This is the inner carrier of a small servo. It stands in a metal sleeve, 38.4 x 18.9 mm inside. Give x from the sleeve's middle and heights from the motor's front face.

- x = -10.1: a 10 x 2.5 mm bearing from 0 to 2.5; below it a sensor, 11 mm square and 4.5 deep, front at -1.4. Its 6 mm nose stands 1 mm up from that face, and a 2 x 5 mm tapping screw at x = -2.5, with a 5.5 mm flange, clamps its back.
- x = 1.0: a pin with a 4 mm foot, 0.5 to 2.7, loaded sideways by 500 N at stall. A 15.2 mm wheel turns round it from 2.8 to 3.6.
- x = 10.1: the motor, 15.5 x 20 mm, with a 5 mm nose, two M1.6 threads 12.2 apart, and a 4.1 mm pinion reaching 3.8. Above it stands a fixed 1.45 mm pin, inside a gear hollow 9 mm wide; the gear's hub starts at 6.5.

Covers clamp the carrier at -16.2 and 3.4 with four 1.8 mm screws on 35.2 x 15.5 mm. Bushes in the upper cover hold the tops of both pins, from 11.9 to 13.7. A circuit board, 16.2 mm wide, lies on the lower cover from -16.2 to -15.2, between x = -17.8 and 1.9; the carrier keeps it down. The motor sheds 3 W toward the sleeve's near end. We need 200,000 a year.

Three gear axes, a motor and a sensor have to share one datum, so I mould the carrier in one piece, in PBT with 30% glass.

A 1.8 mm deck carries everything. A skirt hangs from it, 1.17 mm thick at the deck and 0.83 at its lower edge; its draft opens the gap to the sleeve from 0.1 mm a side at the deck to 0.27 at that edge. The press seats are 9.98 mm for the bearing, 3.97 for the pin foot and 1.435 for the end pin.

The end pin needs support above the motor pinion. An 8.2 mm tower rises to 6.3, about 0.4 mm clear of the gear's hollow. It is open on one side for the wheel, and hollow underneath for the pinion. The pin sits 1.6 mm deep, with 0.65 mm of plastic left below it.

Plastic would block the motor's heat, so a window 10 mm wide bares the can to the sleeve; filler can bridge the gap. The skirt and deck have 0.6 degrees of draft, and their inside corners are rounded.

The model, in build123d:

```python
"""Frame: the carrier. Heights are from the servo's underside, so the motor's front face is at 24.4. The shell is the sleeve, the potentiometer the sensor."""

import math
from collections import namedtuple
from build123d import *

case_l = 40
case_w = 20.5
taper = 0.6                                 # draft of the mouldings
inner_r, rib_r = 0.6, 0.5                   # inside corners: wall to floor, and at rim and ribs
shell_wall = 0.8
spigot_play = 0.1                           # a side, between the shell and the rims inside it
spigot_l = case_l - 2 * (shell_wall + spigot_play)
spigot_w = case_w - 2 * (shell_wall + spigot_play)
spigot_r = 0.9
lead_in = 0.3
screw_dx, screw_dy = 35.2, 15.5             # pattern of the four case screws
output_x = -10.1
last_centres, centres = 11.1, 9.1
centre_x = output_x + last_centres
motor_x = centre_x + centres                # the end pin stands over the motor
backlash = 0.015                            # off each gear's tooth
Gear = namedtuple("Gear", "teeth module shift tip_d pressure_angle backlash", defaults=[20, backlash])
wheel_1 = Gear(49, 0.3, -0.1, 15.2)
pin_bore = 1.5                              # of the gear on the end pin, and of the bushes in the upper cover
end_pin_play = 0.05
end_pin_d = pin_bore - end_pin_play
end_float = 0.1                             # each stack of gears has three times this
edge_break = 0.1
wheel_2_z = 28.8
drum_depth = 2.6
thrust_h = 0.5                              # the hub of the gear on the end pin stands this far into its hollow, and keeps it off the mould's gate mark on the tower
pinion_2_z = wheel_2_z + drum_depth - thrust_h
output_z = 24.5
lower_journal_h = 2.4
bearing_w = 2.5
bearing_relief_d = 8.8
bearing_relief = 0.2
lower_bearing_z = output_z + lower_journal_h - bearing_w
pin_top = 38.1
centre_pin_l = 13.2
end_pin_l = 9
foot_socket = 3.97
pin_socket, bearing_seat = end_pin_d - 0.015, 9.98  # light press fits; pin and bearings are also shut in at both ends
gear_play = 0.15
bearing_boss_d = 12.4
rib_t = 1
deck_z, deck_top, rim_top, rim_t, rim_post_r = 24.4, 26.2, 27.8, 1.1, 1.9
skirt_t, screw_channel_r, skirt_r = 1, 1.25, 0.8
pin_boss_d, pin_boss_top = 7.4, 27
tower_d, tower_room_top = 8.2, 28.45        # carries the end pin over the motor pinion
deck_hole = 2                               # for the case screws; 2.1 leaves too thin a wall to fill
motor_screw_dy, motor_screw_hole = 12.2, 1.8
bulkhead_t = 1.15
board_rib_x, board_rib_y = -10.8, 7.1       # keep the board down by its bare edges
window_w, window_top = 10, 22.4             # lays the motor's can open to the shell
lip_top = 8.2
motor_d = 15.5
motor_edge_r = 0.4
motor_nose_d = 5
motor_play = 0.04
pot_w = 11
pot_h = 4.5
pot_nose_d = 6
pot_play = 0.05
pot_z, pot_nip = 23, 0.1                    # its front face; its back stands proud of the pocket, so the screw's flange clamps it
pot_screw_x, pot_boss_d, pot_screw_l = output_x + 7.6, 4.2, 5
pot_screw_d = 2
pot_screw_pilot = 1.6
board_t = 1
board_z, board_play = lip_top, 0.15
screw_places = [(sx * screw_dx / 2, sy * screw_dy / 2) for sx in (-1, 1) for sy in (-1, 1)]
motor_screw_places = [(motor_x, s * motor_screw_dy / 2) for s in (-1, 1)]
ON_FLOOR = (Align.CENTER, Align.CENTER, Align.MIN)
HANGING = (Align.CENTER, Align.CENTER, Align.MAX)


def level(z):
    return Plane.XY.offset(z)


def tan(degrees):
    return math.tan(math.radians(degrees))


def drafted(plan, height, angle=taper):
    """A prism from a level outline, up or down, that narrows by angle as it goes."""
    with BuildPart() as prism:
        extrude(plan, amount=abs(height), dir=(0, 0, height))
        start = Plane((0, 0, plan.bounding_box().min.Z), z_dir=(0, 0, height))
        draft(prism.faces().filter_by(Axis.Z, reverse=True), start, angle)
    return prism.part


def hollow(plan, height):
    """A drafted room whose far end is rounded into its walls."""
    with BuildPart() as room:
        add(drafted(plan, height))
        fillet(room.edges().group_by(Axis.Z)[-1 if height > 0 else 0], inner_r)
    return room.part


def bay(z, length, width, post_r, corner_r=0.4, squarer=0):
    """A rectangle whose corners give way to the four case screws, post_r from each."""
    post = 8
    with BuildSketch(level(z)) as plan:
        Rectangle(length, width)
        with GridLocations(screw_dx + post - 2 * post_r, screw_dy + post - 2 * post_r, 2, 2):
            RectangleRounded(post, post, post_r - squarer, mode=Mode.SUBTRACT)
        if corner_r:
            on_side = lambda v: abs(abs(v.X) - length / 2) < 1e-6 or abs(abs(v.Y) - width / 2) < 1e-6
            fillet(plan.vertices().filter_by(on_side), corner_r)
    return plan.sketch


def spigot(z, grow=0):
    """Outline of the rims that enter the shell, grown by so much a side."""
    with BuildSketch(level(z)) as plan:
        RectangleRounded(spigot_l + 2 * grow, spigot_w + 2 * grow, spigot_r + grow)
    return plan.sketch


def motor_room():
    """Seat of the motor's nose in the deck, and above it the room of its pinion, open toward wheel 1."""
    r = motor_nose_d / 2 + motor_play
    with BuildPart() as room:
        with BuildSketch(Plane.XZ.shift_origin((motor_x, 0, 0))):
            Polygon((0, deck_z), (r + lead_in, deck_z), (r, deck_z + lead_in), (r, deck_top),
                    (r - (tower_room_top - deck_top) * tan(3), tower_room_top), (0, tower_room_top), align=None)
        revolve(axis=Axis((motor_x, 0, 0), (0, 0, 1)))
    return room.part


skirt_h = deck_z - lip_top
board_top = board_z + board_t + board_play
pocket_w, pot_back = pot_w + 2 * pot_play, pot_z - pot_h + pot_nip
tower_top = pinion_2_z - 2 * end_float
rib_w = (spigot_w - skirt_t) / 2 - board_rib_y
with BuildPart() as tower:
    with BuildSketch(level(deck_top)), Locations((motor_x, 0)):
        Circle(tower_d / 2)
    extrude(amount=tower_top - deck_top, taper=1)
    with BuildSketch(level(deck_top)), Locations((centre_x, 0)):
        Circle(wheel_1.tip_d / 2 + gear_play)
    extrude(amount=pinion_2_z - deck_top, taper=-taper, mode=Mode.SUBTRACT)
with BuildPart() as pot_block:          # takes the potentiometer's pocket and its screw
    extrude(spigot(deck_z, -edge_break), amount=deck_top - deck_z)
    with BuildSketch(level(deck_z)):
        with Locations((output_x, 0)):
            RectangleRounded(pocket_w + 2 * rib_t, pocket_w + 2 * rib_t, rib_t)
        with Locations((pot_screw_x, 0)):
            Circle(pot_boss_d / 2)
            Rectangle(centre_x - pot_screw_x, rib_t, align=(Align.MIN, Align.CENTER))
    extrude(amount=pot_back - deck_z, taper=taper)
    fillet(pot_block.faces().filter_by(Axis.Z).sort_by(Axis.Z)[1].inner_wires()[0].edges(), rib_r)
with BuildPart() as can_room:           # over the window, the skirt's radius gives way to the motor's edge
    with Locations((motor_x, 0, deck_z)):
        Cylinder(motor_d / 2 + motor_play, skirt_h, align=HANGING)
    fillet(can_room.edges().group_by(Axis.Z)[-1], motor_edge_r)
with BuildPart() as frame:
    # Deck with its rim
    extrude(spigot(deck_z), amount=rim_top - deck_z, taper=taper)
    chamfer(frame.edges().group_by(Axis.Z)[-1], edge_break)
    extrude(bay(rim_top, spigot_l - 2 * rim_t, spigot_w - 2 * rim_t, rim_post_r, 0.8, squarer=0.5), amount=deck_top - rim_top, mode=Mode.SUBTRACT)
    fillet(frame.faces().filter_by(Axis.Z).sort_by(Axis.Z)[1].edges(), rib_r)
    with Locations((output_x, 0, deck_top)):
        Cylinder(bearing_boss_d / 2, lower_bearing_z + bearing_w - deck_top, align=ON_FLOOR)
    with Locations((centre_x, 0, deck_top)):
        Cylinder(pin_boss_d / 2, pin_boss_top - deck_top, align=ON_FLOOR)
    add(tower.part)
    # Skirt inside the shell, with a channel for each case screw
    add(drafted(bay(deck_z, spigot_l, spigot_w, screw_channel_r, 0), -skirt_h))
    add(hollow(bay(lip_top, spigot_l - 2 * skirt_t, spigot_w - 2 * skirt_t, screw_channel_r + skirt_t, skirt_r, squarer=0.4), skirt_h), mode=Mode.SUBTRACT)
    with BuildSketch(level(window_top)), Locations((spigot_l / 2, 0)):
        Rectangle(4 * skirt_t, window_w)
    extrude(amount=lip_top - window_top, taper=-taper, mode=Mode.SUBTRACT)
    add(can_room.part, mode=Mode.SUBTRACT)
    # Bulkhead and two ribs, which keep the board down
    with BuildSketch(level(deck_z)), Locations((centre_x, 0)):
        Rectangle(bulkhead_t, spigot_w - skirt_t)
    extrude(amount=board_top - deck_z, taper=taper)
    fillet(frame.edges(Select.NEW).filter_by(lambda e: e.center().Z > board_top + edge_break), rib_r)
    with BuildSketch(level(deck_z)), Locations((board_rib_x, 0)), GridLocations(0, 2 * board_rib_y + rib_w, 1, 2):
        Rectangle(bulkhead_t, rib_w)
    extrude(amount=board_top - deck_z, taper=taper)
    # Square pocket for the potentiometer, and the hole for its screw
    add(pot_block.part)
    with BuildSketch(level(pot_z)), Locations((output_x, 0)):
        Rectangle(pocket_w, pocket_w)
    extrude(amount=-pot_h, taper=-taper, mode=Mode.SUBTRACT)
    with Locations(Plane((pot_screw_x, 0, pot_back), z_dir=(0, 0, -1))):
        CounterSinkHole(pot_screw_pilot / 2, pot_screw_d / 2, pot_screw_l + 0.7, 60)
    # Bearing pocket, and under it the hole that centres the potentiometer
    seat_top = lower_bearing_z + bearing_w
    with BuildSketch(Plane.XZ.shift_origin((output_x, 0, 0))):
        Polygon((0, pot_z), (pot_nose_d / 2 + pot_play + lead_in, pot_z), (pot_nose_d / 2 + pot_play, pot_z + lead_in),
                (pot_nose_d / 2 + pot_play, lower_bearing_z - bearing_relief), (bearing_relief_d / 2, lower_bearing_z - bearing_relief),
                (bearing_relief_d / 2, lower_bearing_z), (bearing_seat / 2, lower_bearing_z), (bearing_seat / 2, seat_top - lead_in),
                (bearing_seat / 2 + lead_in, seat_top), (0, seat_top), align=None)
    revolve(axis=Axis((output_x, 0, 0), (0, 0, 1)), mode=Mode.SUBTRACT)
    add(motor_room(), mode=Mode.SUBTRACT)
    # Pin sockets and screw holes
    for x, top, socket, length in ((centre_x, pin_boss_top, foot_socket, centre_pin_l), (motor_x, tower_top, pin_socket, end_pin_l)):
        with Locations((x, 0, top)):
            CounterSinkHole(socket / 2, socket / 2 + edge_break, top - pin_top + length, 90)
    with Locations(level(deck_z)):
        with Locations(*screw_places):
            Cylinder(deck_hole / 2, rim_top - deck_z, align=ON_FLOOR, mode=Mode.SUBTRACT)
        with Locations(*motor_screw_places):
            Cylinder(motor_screw_hole / 2, deck_top - deck_z, align=ON_FLOOR, mode=Mode.SUBTRACT)

result = frame.part
```
